A child of three screws a toy robot's arm and shoulder wheel to its trunk with this piece. Datum: the end face of the hollow post on which its head seats, 10.7 across; mm.

- Bores on the way are 8.4. The nut seats 58.8 down and is 6 long. Its single right-hand turn of thread has a pitch of 2.5 and a 6.6 crest bore, and is 0.9 wide at the crest and 1.6 at the 8.5 bore. Three ribs in it press 0.04 deep into the crests of an 8 mm screw.
- The same screw comes from the other side; their tips would meet 85 down. Before that, 79.5 down, a tube in the trunk crosses the way.
- The head keeps on a wheel with a 12 bore, in a well 17.2 across and 10 deep.
- The tool's cross bit is 9 across, with blades 1.9 thick and 5.5 long, and gives 0.3 N m.
- The arm turns under the head and must not undo it.
- Clamp 64 N. 200,000 a year.

Torque, not clamp, loads this screw. On a 6.2 mm core, 0.3 N m gives 6.4 MPa of shear, while 64 N gives only 2.1 MPa of tension. ABS carries both, so no metal is needed.

The shank is 79 mm long. The nut ends 64.8 mm down, so the tip passes well through it and still stops 0.5 mm short of the tube that crosses the way. The screw can't be made longer. The thread is 8 mm across, with a trapezoid section coarse enough for a child to start.

The head is a hexagon 13.5 mm across flats, which overlaps the wheel's bore. It bears on a smaller face, 10.4 mm across and 0.3 mm high. With a friction of 0.33, a turning arm drags on it with 0.33 × 64 N × 4.7 mm, about 0.10 N m. The smaller face saves almost nothing here, as the post's end is only 10.7 mm across.

At the same friction the thread alone resists undoing with about 0.055 N m, which is too little. The nut's ribs must hold at least another 0.045 N m; that is still to be measured on moulded screws and nuts.

The cross is 9.6 × 2.4 mm at its mouth and 6 mm deep, with 2 degrees of taper. The mould is split along the screw's axis and opens sideways, so the thread needs no unscrewing; one side core forms the cross.

The part in build123d (millimetres):

```python
"""Long screw."""

import math
from functools import cache
from build123d import *

FRONT, SIDE, PLAN = Plane.XZ, Plane.YZ, Plane.XY
DRAFT = math.tan(math.radians(1))
FAR = 70
HEAD_AF, HEAD_H, CROSS, CROSS_DEPTH = 13.5, 8, (9.6, 2.4), 6
THREAD_D = 8
ROOT_D = 6.2
PITCH = 2.5
LONG_L = 79
LONG_THREAD = 50
SCREW_RIDGE = [(2.9, -0.82), (THREAD_D / 2, -0.38), (THREAD_D / 2, 0.38), (2.9, 0.82)]
WASHER_FACE = (10.4, 0.3)
THREAD_START = 1.2


def oblong(u0, u1, v0, v1):
    return [(u0, v0), (u1, v0), (u1, v1), (u0, v1)]


def inset(points, by):
    """The outline with its edges moved inward, all alike or edge by edge."""
    edges = list(zip(points, points[1:] + points[:1]))
    turn = math.copysign(1, sum(p[0] * q[1] - q[0] * p[1] for p, q in edges))
    lines = []
    for (p, q), d in zip(edges, by if isinstance(by, tuple) else [by] * len(edges)):
        a, b = turn * (p[1] - q[1]) / math.dist(p, q), turn * (q[0] - p[0]) / math.dist(p, q)
        lines.append((a, b, a * p[0] + b * p[1] + d))
    return [((c * e - b * f) / (a * e - b * d), (a * f - c * d) / (a * e - b * d)) for (a, b, c), (d, e, f) in zip(lines[-1:] + lines, lines)]


def tiers(plane, rows):
    """A flat-faced loft through (height, outline) rows."""
    rings = [[plane.from_local_coords((u, v, h)) for u, v in points] for h, points in rows]
    walls = [[a[k - 1], a[k], b[k], b[k - 1]] for a, b in zip(rings, rings[1:]) for k in range(len(a))]
    return Solid(Shell([Face(Wire.make_polygon(corners)) for corners in (rings[0], *walls, rings[-1])])).fix()


def lozenge(plane, points, depth, draft=DRAFT):
    """A prism with draft both ways from the parting plane."""
    far = inset(points, depth * draft)
    return tiers(plane, [(-depth, far), (0, points), (depth, far)])


def turned(plane, at, profile, bows=()):
    """A (radius, height) profile revolved about the plane's normal through at; the points numbered in bows lie on arcs."""
    axis = Axis(plane.from_local_coords(at), plane.z_dir)
    with BuildPart() as body:
        with BuildSketch(Plane(axis.position, x_dir=plane.y_dir, z_dir=plane.x_dir)):
            with BuildLine():
                for k, point in enumerate(profile):
                    if k in bows:
                        ThreePointArc(profile[k - 1], point, profile[k + 1])
                    elif k - 1 not in bows:
                        Line(profile[k - 1], point)
            make_face()
        revolve(axis=axis)
    return body.part


def pin(plane, at, d, start, end, draft=DRAFT):
    """A round pin, d across at its start, that narrows toward its end; a negative draft widens it."""
    return turned(plane, at, [(0, start), (d / 2, start), (d / 2 - abs(end - start) * draft, end), (0, end)])


def joined(first, *others, less=(), within=()):
    with BuildPart() as body:
        add(first)
        for other in others:
            add(other)
        for other in within:
            add(other, mode=Mode.INTERSECT)
        for other in less:
            add(other, mode=Mode.SUBTRACT)
    return body.part


def roofed(solid, plane, start, end):
    """A solid that lies across the pull of a front or back half, with draft on its two ends along the plane's normal."""
    start, end = sorted((start, end))
    return joined(solid, within=[lozenge(FRONT, oblong(start, end, -FAR, 2 * FAR) if plane == SIDE else oblong(-FAR, FAR, start, end), 30)])


def barrel(plane, at, d, start, end):
    return roofed(pin(plane, at, d, min(start, end) - 1, max(start, end) + 1, 0), plane, start, end)


def ridge(section, turns):
    with BuildPart() as thread:
        with BuildSketch(Plane.XZ):
            Polygon(*section, align=None)
        sweep(path=Edge.make_helix(PITCH, PITCH * turns, section[0][0]), is_frenet=True)
    return thread.part


def cross_recess():
    with BuildPart() as cross:
        with BuildSketch(PLAN.offset(HEAD_H)):
            Rectangle(*CROSS)
            Rectangle(*CROSS, rotation=90)
        extrude(amount=-CROSS_DEPTH, taper=2)
    return cross.part


@cache
def screw_blank(length):
    """A play screw without its cross."""
    threaded = min(length - 2 * PITCH, LONG_THREAD)
    tip = ROOT_D / 2
    with BuildPart() as screw:
        with BuildSketch(PLAN.offset(-1)):
            RegularPolygon(HEAD_AF / 2, 6, major_radius=False)
        extrude(amount=HEAD_H + 1)
        fillet(screw.edges().filter_by(Axis.Z), 1.2)
        fillet(screw.edges().group_by(Axis.Z)[-1], 0.9)
        add(lozenge(FRONT, oblong(-20, 20, WASHER_FACE[1], 20), 10), mode=Mode.INTERSECT)
        add(barrel(PLAN, (0, 0), WASHER_FACE[0], 0, 2))
        add(turned(PLAN, (0, 0), [(0, 1), (tip, 1), (tip, 0.4 - length), (tip - 0.4, -length), (0, -length)]))
        with Locations([(0, 0, THREAD_START - length + k * PITCH) for k in range(int(threaded // PITCH))]):
            add(ridge(SCREW_RIDGE, 1))
    return screw.part


length = LONG_L

with BuildPart() as screw:
    add(screw_blank(length))
    add(cross_recess(), mode=Mode.SUBTRACT)

result = screw.part
```
